- Holds the two bearings on which a reception robot's head turns.
- It hangs under a 4 mm aluminium bridge, in a round recess 48 mm across and 1.5 mm deep. Datum: the recess floor; depths run downward.
- The bridge has a 28 mm centre hole, four 3.4 mm holes on a 40 mm circle at 45°, and a 4.2 mm hole 20 mm in front of the centre.
- Bearings: 20 × 32 × 7, at depths 0 to 7 and 21 to 28. Their outer rings must not move. A sleeve 14 mm long and up to 31.2 mm across keeps their inner rings apart, and a ring 23.5 mm across reaches from the lower inner ring down to the circlip.
- A circlip goes onto the spindle at depth 33.5. It spreads to 28.4 mm while being fitted and must be reachable.
- A hardened pin, 4 × 24, must stand 12 mm above the datum through the front hole to end the head's turn.
- Gear teeth run beside the neck, so the bearing axis must stay within 0.05 mm of the recess centre.
- Loads: 1.4 kg head; up to 200 N on the pin.
- One per robot, 100 a year.

Everything here is round and concentric, so I turn it from 6061 bar. Both bearing seats are one straight bore, cut in a single pass, which puts them on the same axis.

The outside is 47.97 mm, 0.03 mm under the recess, so the axis can stray by only about 0.015 mm. The bore is 31.98 mm for a light press on the 32 mm rings and 28 mm deep, down to a lip with a 28 mm opening. Lip and bridge keep the outer rings from moving apart, and the sleeve between the inner rings keeps the bearings from moving together, so no retaining ring is needed.

The lip is 4 mm thick. Total length is 32 mm, which leaves the circlip 1.5 mm below the housing, in the open.

The wall is 8 mm and its middle falls on the 40 mm circle. The four M3 threads therefore have about 2.5 mm of metal on either side. The pin presses 12 mm deep, half its length, into a reamed hole to resist tilting. The hole is 12.5 mm deep, so the pin is pressed to its height of 12 mm above the datum, not to the bottom.

The model, in CadQuery:

```python
"""Neck housing. z runs up from its lower end, so the recess floor is at z = 32; the robot's front is -y."""

import cadquery as cq

NECK_BEARING = (20, 32, 7)
TIGHT = 0.02  # N7 holes for outer rings, S7 for dowels
NECK_PCD = 40
NECK_PILOT = (48, 1.5)
PILOT_PLAY = 0.03
NECK_PIN = (4, 24)
NECK_PIN_DEEP = 12
NECK_HOUSING = [(NECK_PILOT[0] - PILOT_PLAY, 32)], [(28, 4), (NECK_BEARING[1] - TIGHT, 28)]
PITCH = {2.5: 0.45, 3: 0.5, 4: 0.7, 5: 0.8, 6: 1, 8: 1.25}


def tap_blind(body, size, depth):
    """A thread of that depth, and the tap drill's hole three pitches beyond it."""
    for d, deep in ((size, depth), (round(size - PITCH[size], 1), depth + 3 * PITCH[size])):
        body = (
            body.faces(">Z").workplane(origin=(0, 0, 0))
            .polarArray(NECK_PCD / 2, 45, 360, 4)
            .hole(d, deep)
        )
    return body


[(outer_d, long)], [(lip_d, lip), (seat_d, _)] = NECK_HOUSING
outer_r, lip_r, seat_r = outer_d / 2, lip_d / 2, seat_d / 2
edge = 0.5

# The turned section, with a lead-in chamfer on each corner that stands out
housing = (
    cq.Workplane("XZ")
    .polyline([
        (outer_r - edge, 0),
        (outer_r, edge),
        (outer_r, long - edge),
        (outer_r - edge, long),
        (seat_r + edge, long),
        (seat_r, long - edge),
        (seat_r, lip),
        (lip_r + edge, lip),
        (lip_r, lip - edge),
        (lip_r, edge),
        (lip_r + edge, 0),
    ])
    .close()
    .revolve(360, (0, 0, 0), (0, 1, 0))
)
housing = tap_blind(housing, 3, 9)
housing = (
    housing.faces(">Z").workplane(origin=(0, 0, 0))
    .pushPoints([(0, -NECK_PCD / 2)])
    .hole(NECK_PIN[0] - TIGHT, NECK_PIN_DEEP + 0.5)
)

result = housing
```
